This is the moving outer tube of a fire monitor's lifting column. Heights are from its foot.

- Top, at 334 mm: a stainless crown with a 119.7 mm pilot is joined on for good.
- Inside: a piston slides between 29 and 332 mm on a guide strip made for a 120 mm bore.
- Foot: it stands in a 133.4 mm recess, 3.9 mm deep, on a 119.9 mm pilot.
- Two split clamps, bore 129 mm and 20 mm high, sit at 4 and 307 mm. Screws pull the lower one toward the recess with 68 kN, with the sleeve's foot between.
- A 6 mm pin at 15 mm sets the angle. An M6 breather goes at 48 mm, in line with it. An M3 screw, 6 mm long, goes at 100 mm, 35° anticlockwise from them as seen from above. A line 1.2 mm wide and 0.5 mm deep runs round the outside at 95 mm.

Bending reaches 2.3 kN·m, and the clamps pull down with 7.7 kN. The inside stays dry; the outside meets salt and hose water. We need 150 a year.

Salt, welding and a sliding bore point to stainless 304. I turn it from tube, 133 mm outside and 120 mm inside, and cut foot, grooves and bore in one chucking, so that the guide runs true to the foot.

The clamps sit in grooves of 129 mm, so they hold by shape and not by friction. Each groove is 21 mm high for a 20 mm clamp. Below the lower one a 4 mm lip remains. The 68 kN bear on its 129 to 133 mm shoulder, 823 mm², with 83 MPa, and the recess supports it from below.

The grooves are also the weakest section in bending: 2.3 kN·m on 52,900 mm³ is 43 MPa, so the 4.5 mm of wall left there is enough.

The pin's hole lies inside the lower groove, where the clamp covers it. The foot's bore has a 1 mm lead-in for the pilot, and the edges of the grooves, except the lip's, are broken by 0.3 mm. The guide strip runs over the holes for the breather and the M3 screw at every lift, and passes the pin's hole once, as the piston goes in at the foot. Sharp edges there would shave it, so all three holes are broken by 0.3 mm from inside, after tapping.

The model, in build123d:

```python
"""Sleeve. Its foot, from which the brief measures, lies at z = 394."""

import math
from collections import namedtuple
from build123d import *

SLIP = 0.1
FINE_EDGE = 0.3
LEAD_IN = 1
PITCH = {3: 0.5, 4: 0.7, 5: 0.8, 6: 1, 8: 1.25, 10: 1.5, 12: 1.75, 16: 2}
KEY_ANGLE = 245
SLEEVE_D, SLEEVE_BORE, SLEEVE_FOOT, SLEEVE_TOP, SEAM_Z, SEAM_W, BREATHER_Z = 133, 120, 394, 728, 489, 1.2, 442
LIP_H = 4
SKIRT_PIN_D = 6
SKIRT_PIN_Z = 409
SEAM_SCREW_ANGLE, SEAM_SCREW_Z = 280, 494
CLAMP_BORE = 129
CLAMP_H = 20
CLAMP_Z = (SLEEVE_FOOT + LIP_H, 701)
Z = Vector(0, 0, 1)
Drilling = namedtuple("Drilling", "at along d depth pitch blind sink", defaults=(0, False, 0))


def polar(r, angle, z=0):
    return Vector(r * math.cos(math.radians(angle)), r * math.sin(math.radians(angle)), z)


def on(frame, point):
    return (frame * Pos(point)).position


def way(frame, direction):
    return on(frame, direction) - frame.position


def facing(point, direction):
    """A place at point whose z runs along direction; a hole is drilled that way."""
    return Plane(point, z_dir=direction).location


def radial(r, z, angles, d, depth, pitch=0, blind=False):
    return [Drilling(polar(r, a, z), polar(-1, a), d, depth, pitch, blind) for a in angles]


def pilot_depth(hole):
    """A blind thread is drilled three pitches deeper."""
    return hole.depth + 3 * hole.pitch * hole.blind


SLEEVE_HOLES = (radial(SLEEVE_D / 2, BREATHER_Z, [KEY_ANGLE], 6, 8, PITCH[6]) + radial(SLEEVE_D / 2, SEAM_SCREW_Z, [SEAM_SCREW_ANGLE], 3, 7, PITCH[3])
                + radial(CLAMP_BORE / 2, SKIRT_PIN_Z, [KEY_ANGLE], SKIRT_PIN_D + SLIP, 5))


def half_section(steps):
    """Steps (d, z0, z1), or (d0, d1, z0, z1) for a taper, drawn out from the axis."""
    with BuildSketch(Plane.XZ) as sketch:
        for *d, z0, z1 in steps:
            Polygon(*dict.fromkeys([(0, z0), (d[0] / 2, z0), (d[-1] / 2, z1), (0, z1)]), align=None)
    return sketch.sketch


def turn(*steps, at=Location(), mode=Mode.ADD):
    revolve(at * half_section(steps), Axis(at.position, way(at, Z)), mode=mode)


def bore(*steps, at=Location()):
    turn(*steps, at=at, mode=Mode.SUBTRACT)


def groove(root_d, open_d, z0, z1):
    with BuildSketch(Plane.XZ) as sketch:
        with Locations(((root_d + open_d) / 4, (z0 + z1) / 2)):
            Rectangle(abs(open_d - root_d) / 2, z1 - z0)
    revolve(sketch.sketch, Axis.Z, mode=Mode.SUBTRACT)


def rims(*places):
    """The circular edges at (diameter, z)."""
    return [e for e in edges().filter_by(GeomType.CIRCLE) for d, z in places if abs(2 * e.radius - d) < 0.01 and (e.arc_center - Z * z).length < 0.01]


def break_rims(size, *places):
    chamfer(rims(*places), size)


def drill(holes):
    for hole in holes:
        core, deep = hole.d - hole.pitch, pilot_depth(hole)
        steps = [(hole.d, 0, hole.depth), (core, 0, deep)]
        steps += [(core, 0, deep, deep + 0.3 * core)] * hole.blind + [(hole.sink, hole.d, 0, (hole.sink - hole.d) / 2)] * bool(hole.sink)
        bore(*steps, at=facing(hole.at, hole.along))


with BuildPart() as part:
    turn((SLEEVE_D, SLEEVE_FOOT, SLEEVE_TOP))
    bore((SLEEVE_BORE, SLEEVE_FOOT, SLEEVE_TOP))
    break_rims(LEAD_IN, (SLEEVE_BORE, SLEEVE_FOOT))
    for z in CLAMP_Z:
        groove(CLAMP_BORE, SLEEVE_D, z, z + CLAMP_H + LEAD_IN)
    groove(SLEEVE_D - 1, SLEEVE_D, SEAM_Z, SEAM_Z + SEAM_W)
    break_rims(FINE_EDGE, *[(SLEEVE_D, z) for z in (SEAM_Z, SEAM_Z + SEAM_W, CLAMP_Z[1], *(z + CLAMP_H + LEAD_IN for z in CLAMP_Z))])
    drill(SLEEVE_HOLES)
    for hole in SLEEVE_HOLES:  # countersunk from inside, as the guide strip passes over them
        mouth = hole.d + 4 * FINE_EDGE  # the cone starts FINE_EDGE clear of the wall
        bore((mouth, 0, 0, mouth / 2), at=facing(Z * hole.at.Z - hole.along * (SLEEVE_BORE / 2 - FINE_EDGE), -hole.along))

result = part.part
```
